- The grip under each foot of a walking toy; four per toy, 400,000 a year.
- Datum: the screw that crosses the boot, on the boot's middle plane, where its two halves close round the pad from left and right.
- Boot floor: 1.5 thick, underside 9.7 below the screw, heel end raised 5.5 degrees. Opening 31.2 x 9.2 mm, centred under the screw.
- Round the screw runs a tube, 8.4 mm across, on one side of the middle plane and a 5.2 boss on the other.
- With the leg upright the ground is 12 below the screw. The gait needs a rolling radius of 140 mm that touches the ground 12.3 ahead of the screw.
- Dusty, hard floors. The toy weighs about 390 g.
- A child pulls down on it with 90 N; it must not come out, and glue is not wanted.

Grip on dusty floors calls for a soft material, and TPE moulds like any other plastic. The pull test then decides the shape, since a soft pad would slip out of a plain hole.

The pad is therefore trapped twice. A groove along each side takes the boot's floor, with 1.5 mm of lip above and below. An eye on top is threaded on the screw's tube before the boot closes. If the eye had to hold alone, 90 N over two sections of 2.5 x 5 mm would be 3.6 MPa.

The tread is 34 x 12 mm and covers the edges of the opening. It is 1.7 mm thick in the middle and follows the 140 mm radius, thinning to about 0.7 at toe and heel. Because the boot's floor is tilted, the same symmetrical pad touches the ground toward the toe, so one piece serves all four feet.

Grooves and eye all open sideways, so a mould that parts across the pad's middle frees them without slides.

The part in CadQuery (millimetres):

```python
"""Sole pad. A rocker tread. The boot's floor lies in a groove along each side, and the boot's screw and its tube pass through the eye.

The origin is the boot's screw, on the boot's middle plane. x points to the toe and z is square to the boot's floor, so with the leg upright z leans 5.5 degrees toward the toe."""

import math
import cadquery as cq

TUBE_D = 8.4
BOOT_WALL = 1.5
BOOT_SCREW_Z = 12
SOLE_TILT, TREAD_R, TREAD_T = 5.5, 140, 1.7
TREAD_DROP = TREAD_R - (TREAD_R - BOOT_SCREW_Z) / math.cos(math.radians(SOLE_TILT))  # from the boot's screw
SOLE_DROP = TREAD_DROP - TREAD_T
PAD_TREAD, PAD_NECK, PAD_FLANGE_T, PAD_EYE_W, PAD_RING = (34, 12), (31, 9), 1.2, 5, 2.5

floor, eye = BOOT_WALL + 0.15 - SOLE_DROP, TUBE_D / 2 + 0.15

rocker = (
    cq.Workplane("XZ", origin=(0, 0, TREAD_R - TREAD_DROP))
    .circle(TREAD_R)
    .extrude(PAD_TREAD[1], both=True)
)
tread = (
    cq.Workplane("XY", origin=(0, 0, -SOLE_DROP))
    .rect(*PAD_TREAD)
    .extrude(-TREAD_T - 1)
    .edges("|Z")
    .fillet(3)
    .intersect(rocker)
)
neck = cq.Workplane("XY", origin=(0, 0, -SOLE_DROP)).rect(*PAD_NECK).extrude(floor + SOLE_DROP)
flange = cq.Workplane("XY", origin=(0, 0, floor)).rect(PAD_NECK[0], PAD_TREAD[1]).extrude(PAD_FLANGE_T)

ring = cq.Workplane("XZ").circle(eye + PAD_RING).extrude(PAD_EYE_W / 2, both=True)
stem = (
    cq.Workplane("XZ")
    .center(0, floor / 2)
    .rect(2 * eye + PAD_RING, -floor)
    .extrude(PAD_EYE_W / 2, both=True)
)
bore = cq.Workplane("XZ").circle(eye).extrude(PAD_EYE_W, both=True)

result = tread.union(neck).union(flange).union(ring.union(stem).cut(bore))
```
